- Closes a hinge seat under a toy robot's bonnet, so that the canopy's trunnion can't drop out. 200,000 a year, two in each toy.
- Datum: the trunnion's axis, seen from below; z up.
- Trunnion: 3.2 mm across, lying level. Its seat is a slot that is open downward, 3.3 mm wide at the trunnion and 3.4 at the mouth, in a lug whose lower end is at z = -3.3.
- A boss for a 2.3 mm tapping screw ends at z = -4.1. Its axis is 4.3 mm outboard and 2 mm forward of the seat's middle.
- On the inboard side, a moving lug of the canopy passes 1.75 mm from the seat's middle.
- The toy, up to 420 g, is lifted by its bonnet: 2 N on each cap, downward. Drops from 900 mm add shocks.
- Fitted from below, in a narrow space.

The cap is a small arm: screwed at one end, with a peg at the other that stands in the slot under the trunnion. From screw to peg it is 4.74 mm.

The peg is 3.1 mm across, so it goes into the slot and keeps the cap from turning round its single screw. On the inboard side it stays 0.2 mm clear of the canopy's lug. It ends 0.05 mm under the trunnion, which holds it without clamping.

The plate is 3 mm thick, 5.6 mm round the screw and tapered toward the peg. At 2 N the bending is about 9 N mm, or 2 MPa beside the 2.5 mm screw hole, which leaves a wide margin for drops.

ABS is enough for a hinge that turns slowly and carries little. The piece is drawn about its screw and is symmetrical across the arm, so one moulding serves both sides.

The model, in CadQuery:

```python
"""Neck cap. Drawn about its screw, with x toward the peg; z is counted from the floor under the car, so the trunnion's axis lies at z = 35.5. Its peg stands in the hood's seat, under the trunnion."""

import math
import cadquery as cq

DRAFT = 1
CLEAR = 2.5
PLAY = 0.1
LEAD_IN = 0.25
NECK = (130, 35.5)
NECK_X, TRUNNION, NECK_SCREW, NECK_CAP = 13.7, 3.2, (18, 132), (28.4, 31.4)  # the canopy's trunnions lie in seats of the hood, each closed by a screwed cap


def bore(d, start, end):
    """A through hole with a lead-in at each end."""
    r, wide = d / 2, d / 2 + LEAD_IN + 0.1
    return (
        cq.Workplane("XZ")
        .polyline([(0, start - 0.1), (wide, start - 0.1), (r, start + LEAD_IN), (r, end - LEAD_IN), (wide, end + 0.1), (0, end + 0.1)])
        .close()
        .revolve(360, (0, 0), (0, 1))
    )


(low, top), reach = NECK_CAP, math.dist(NECK_SCREW, (NECK_X, NECK[0]))
base = cq.Workplane("XY", origin=(0, 0, low))
peg = (
    cq.Workplane("XY", origin=(reach, 0, top))
    .circle((TRUNNION - 0.1) / 2)
    .extrude(NECK[1] - (TRUNNION + PLAY) / 2 - top, taper=DRAFT)
)

part = (
    base.circle(5.6 / 2).extrude(top - low)
    .union(
        base.polyline([(0.65, -2.72), (reach + 0.35, -1.5), (reach + 0.35, 1.5), (0.65, 2.72)])
        .close()
        .extrude(top - low)
    )
    .union(base.center(reach, 0).circle((TRUNNION - 0.1) / 2).extrude(top - low))
    .union(peg)
    .cut(bore(CLEAR, low, top))
)

result = part
```
